- Lifts the clamped end of a beam load cell off the flat beam beneath it, so that the cell's other end hangs free.
- The free end sinks by up to 1.5 mm before a separate stop catches it. It must never touch the beam.
- The cell's seat is 20 x 30 mm. From its centre, two M8 screws pass at (2, ±7.5) and two 4 mm dowels at (-6, ±11). The dowels locate the cell in a plate further down.
- Each screw clamps with about 17.5 kN.
- Total height of the scale is short, so every millimetre counts.
- Indoors; 20 a year.

Thickness is the real choice here. At 3 mm, the cell's free end still has 1.5 mm of air when the stop catches it, and little height is spent.

The outline repeats the seat, 20 x 30 mm, so the whole seat is supported. After the holes about 440 mm² are left, and 35 kN of clamping presses them with 80 MPa; at full load, one edge sees about 140. Mild steel S235 bears that, so nothing harder is needed.

It is laser-cut from sheet, which gives two flat, parallel faces without machining, and the holes are drilled. They are 9 mm for the screws and 4.5 mm for the dowels. The dowels pass freely, and the spacer can't fight them over the cell's position. Corners are rounded by 2 mm, and the part is zinc-plated.

CAD program (OpenSCAD, mm):

```openscad
// Fixed spacer.

$fn = 96;

eps = 0.01;
sides = [1, -1];
cell_l = 130;
cell_w = 30;
cell_pad_l = 20;
cell_screw_x = 57;  // toward the heel of each seat, which stays shut up to 4.3 kN
cell_screw_y = 7.5;
cell_screw_clear = 9;  // clearance hole for M8, ISO 273 medium
dowel_x = 49;
dowel_y = 11;
dowel_clear = 4.5;  // clearance hole for a 4 mm dowel, ISO 273 medium
cell_pad_x = (cell_l - cell_pad_l) / 2;
fixed_spacer_t = 3;
sheet_corner_r = 2;

// [x, y, diameter]
seat_holes = [  // in all that lies between cell and plate
    for (a = sides) [cell_screw_x, a * cell_screw_y, cell_screw_clear],
    for (a = sides) [dowel_x, a * dowel_y, dowel_clear]
];
block_holes = [for (h = seat_holes) [h[0] - cell_pad_x, h[1], h[2]]];

// A flat strip with round corners and holes [x, y, diameter].
module strip(length, width, t, holes, corner = sheet_corner_r) {
    difference() {
        linear_extrude(t)
            offset(r = corner)
                square([length - 2 * corner, width - 2 * corner], center = true);
        for (h = holes)
            translate([h[0], h[1], -eps])
                cylinder(d = h[2], h = t + 2 * eps);
    }
}

strip(cell_pad_l, cell_w, fixed_spacer_t, block_holes);
```
